A gate ram's lead screw turns inside a hollow push rod, and its free end needs steadying there. Datum: the shoulder at the screw's tip, 14 mm across, z forward.

A 10 mm stub runs on from the shoulder. Your piece sits on it and is held by a 20 mm washer and a nut, with the washer at z = 10. The rod's bore is 23 mm. It slides past at 25 mm/s while the screw turns at 188 rpm, in grease, from -15 to +50 °C.

The piece is also the last stop. If the end switch fails, the drive nut's front face, a ring from 16.5 to 23 mm across, runs against it from behind with up to 2,200 N. We build 20,000 rams a year, with one in each.

It rubs on steel, so acetal is the natural choice, moulded in one shot. The rim is 22.6 mm across at its largest, which leaves 0.2 mm to the rod's bore all round.

A solid disc 10 mm thick would sink and cool slowly. I core it from the rear into a sleeve of about 1.8 mm, a rim of about 1.9 mm and a 3 mm floor against the washer.

As a stop, the rim's rear edge meets the drive nut over about 118 mm², so 2,200 N gives 19 MPa. Acetal takes that for the rare time the switch fails.

The mould is fed at the rim, and the gate leaves a small scar. I put it on a flat 0.6 mm deep. The flat is 0.8 mm away from the rod when the guide runs central, and about 0.6 mm when the guide leans on the bore, so a scar up to 0.5 mm high stays clear.

The part in CadQuery (millimetres):

```python
"""Tip guide."""

from math import radians, tan
import cadquery as cq

DRAFT = tan(radians(0.6))
ROD_D = 28
ROD_WALL = 2.5
TIP_L = 10
STUB_D = 10
TIP_D, GATE_FLAT = ROD_D - 2 * ROD_WALL - 0.4, 0.6


def turned(*profile, r=0):
    """A round body from its (diameter, z) corners; r rounds those that lie between its ends."""
    body = (
        cq.Workplane("XZ")
        .polyline([(d / 2, z) for d, z in profile])
        .close()
        .revolve(360, (0, 0, 0), (0, 1, 0))
    )
    if r:
        ends = min(z for d, z in profile), max(z for d, z in profile)
        body = (
            body.edges("%CIRCLE")
            .filter(lambda e: ends[0] + 0.01 < e.Center().z < ends[1] - 0.01)
            .fillet(r)
        )
    return body


guide = turned((STUB_D + 0.35, 0), (14, 0), (14.3, TIP_L - 3), (18.3, TIP_L - 3), (18.6, 0), (TIP_D - 0.25, 0), (TIP_D, TIP_L), (STUB_D + 0.1, TIP_L), r=0.7)

# A flat on the rim keeps the gate's scar clear of the rod's bore
flat_x = TIP_D / 2 - GATE_FLAT
rim = (
    cq.Workplane("XZ")
    .polyline([
        (flat_x - (TIP_L + 1) * DRAFT, -1),
        (TIP_D, -1),
        (TIP_D, TIP_L + 1),
        (flat_x + DRAFT, TIP_L + 1),
    ])
    .close()
    .extrude(TIP_D, both=True)
)

result = guide.cut(rim)
```
